The connector panel on the back of a robot's base has to keep out dust and splashes to IP54, and we need the seal under it. Oil and grease get everywhere in this shop.

Heights are from the floor, widths from the middle. The base is cast iron with a milled face and an opening 106 mm wide, from 42 to 172, its corners rounded 10 mm. The panel is 3 mm steel, 136 mm wide, from 24 to 190. Ten M4 screws hold it: at 60 mm either side at heights 32, 82, 132 and 182, and in the middle at 32 and 182. Nothing but the seal sets the gap between panel and base. The panel comes off now and then for service, and the seal should survive that. 1,500 a year.

Oil rules out many rubbers, so I take NBR, as the binder of a cork sheet and not solid; the squeeze below decides that. The seal is flat, and 1,500 a year suits a steel-rule die, which cuts the outline, window and holes in one stroke.

It covers the whole joint, 136 × 166 mm, with a window the size of the base's opening. That leaves a band 15 mm wide at the sides and 18 mm at top and bottom. The screws pass through the band, so they keep the seal in place while the panel is fitted, and rubber lies on both sides of each hole. A narrow cord would need a groove in the iron and could fall out during service.

The sheet is 1.5 mm thick and is drawn down to 1.2 mm. That 20 % takes up small errors in panel and face, with screws no more than 60 mm apart. Solid NBR would not go so far: it gives only by bulging at its edges, and a band ten times as wide as it is thick hardly can. At 60 Shore, between dry faces, it would need some 18 MPa on 8,700 mm², or 16 kN a screw, and an M4 of class 8.8 gives about 4 kN. Cork bonded with NBR is itself compressible. Order a grade that gives about 20 % at 2.5 MPa, which is 2.2 kN a screw. As only the seal sets the gap, tighten the screws evenly, to 1.7 N m. Cork has a weak spot in service: it keeps part of its squeeze, and it sticks to bare iron and tears when the panel comes off. So glue the seal to the panel with an oil-proof contact adhesive and smear its other face thinly with grease. It then comes away whole, and the same torque puts the same pressure on it again. Take one panel off and on a few times before you order the sheet, to see that it still keeps water out. The holes are 4.5 mm, to clear the M4 threads.

The model, in OpenSCAD:

```openscad
// Panel gasket.

$fn = 96;

CLEARANCE = 4.5;  // for M4 screws
BASE_REAR = -135;
GASKET_FREE = 1.5;

module oblong(u0, u1, v0, v1, r) {
    translate([u0 + r, v0 + r])
        offset(r = r)
            square([u1 - u0 - 2 * r, v1 - v0 - 2 * r]);
}

module grid(us, vs) {
    for (u = us, v = vs)
        translate([u, v])
            children();
}

module base_window() {
    oblong(-53, 53, 42, 172, 10);
}

module panel_outline() {
    oblong(-68, 68, 24, 190, 6);
}

// Clearance holes for the panel's screws
module panel_holes() {
    grid([-60, 60], [32, 82, 132, 182]) circle(d = CLEARANCE);
    grid([0], [32, 182]) circle(d = CLEARANCE);
}

module panel_gasket() {
    translate([BASE_REAR - GASKET_FREE, 0, 0])
        rotate([90, 0, 90])
            linear_extrude(height = GASKET_FREE)
                difference() {
                    panel_outline();
                    base_window();
                    panel_holes();
                }
}

panel_gasket();
```
